Two 25 mm rails slide through a cast block on a mitre saw. This part closes each end of the block: it keeps chips out and stops the bearings from working out.

Datum: midway between the rail axes, on the block's end face.
- Rails at 45 mm left and right; they must pass without drag.
- Each rail's bearing, 35 mm outside, ends flush with the face.
- The block has M4 threads 14 mm left and right, 12 mm up.
- The rear face is two rounds of 24.5 mm radius about the rails, joined by a bridge from 25 below to 19.5 above. Between the rounds it is cored open up to 15.5 above, but for the bosses of the two threads.
- The front face is closed. The casting's draft brings its rounds down to 23.2 mm radius and its top to 18.2 above.
- At the end of the stroke a flat casting runs against this part, pushed by hand with up to 100 N.
- Its thickness comes off the stroke: 4 mm at most.
- Two per saw, 40,000 a year.

The plate has to cover, retain and act as a buffer between two castings, so it is moulded in PA6-GF30, which needs no finish and does not mark the casting that runs against it.

Its outline follows the rounds of the block's face a little inside the edge. Above the screws it stands 0.3 mm proud of the front face, which does no harm. At the rear it leaves the lowest 7 mm of the core open, but the bearings' bores are walled off from the core. The rail holes are 25.4 mm: 0.2 mm all round keeps chips out without rubbing, and the bearings have seals of their own for the dust. Each hole still covers 4.8 mm of the bearing's end all round, so the bearing cannot leave its bore.

At 3 mm thick, the plate takes 1 mm less stroke than allowed. The end-stop push passes straight through it into the block as compression. Both screw holes are countersunk to the full depth of an M4 head. A raised head would meet the moving casting first and take the whole blow.

CAD program (CadQuery, mm):

```python
"""Wiper.

The origin lies 203 mm below the brief's datum, with y upward.
z = 0 is the block's end face, and z points away from the block.
"""

import math
import cadquery as cq

RAIL_D = 25
RAIL_Y = 45
RAIL_Z = 203
WIPER_T = 3
DRAFT = 2

RAILS = [(s * RAIL_Y, RAIL_Z) for s in (-1, 1)]
WIPER_SCREWS = [(s * 14, RAIL_Z + 12) for s in (-1, 1)]


def rect(x0, x1, y0, y1):
    """A plate that narrows toward its top."""
    return (
        cq.Workplane("XY")
        .center((x0 + x1) / 2, (y0 + y1) / 2)
        .rect(x1 - x0, y1 - y0)
        .extrude(WIPER_T, taper=DRAFT)
    )


def discs(r, draft):
    """A round at each rail."""
    return cq.Workplane("XY").pushPoints(RAILS).circle(r).extrude(WIPER_T, taper=draft)


def notch(x0, x1, y0, y1):
    """A cutter that widens toward its top."""
    grow = 2 * WIPER_T * math.tan(math.radians(DRAFT))
    return (
        cq.Workplane("XY")
        .center((x0 + x1) / 2, (y0 + y1) / 2)
        .rect(x1 - x0, y1 - y0)
        .workplane(offset=WIPER_T)
        .rect(x1 - x0 + grow, y1 - y0 + grow)
        .loft(ruled=True)
    )


wiper = (
    rect(-RAIL_Y, RAIL_Y, RAIL_Z - 18, RAIL_Z + 22.5 - 5)
    .union(discs(22.5, DRAFT))
    .union(rect(-25, 25, RAIL_Z, RAIL_Z + 18.5))
    .cut(discs(RAIL_D / 2 + 0.2, -DRAFT))
    .cut(notch(-9.5, 9.5, RAIL_Z + 15.7, 240))
)

result = (
    wiper.faces(">Z")
    .workplane(origin=(0, 0, 0))
    .pushPoints(WIPER_SCREWS)
    .cskHole(2 * 2.2, 2 * 4.5, 90)
)
```
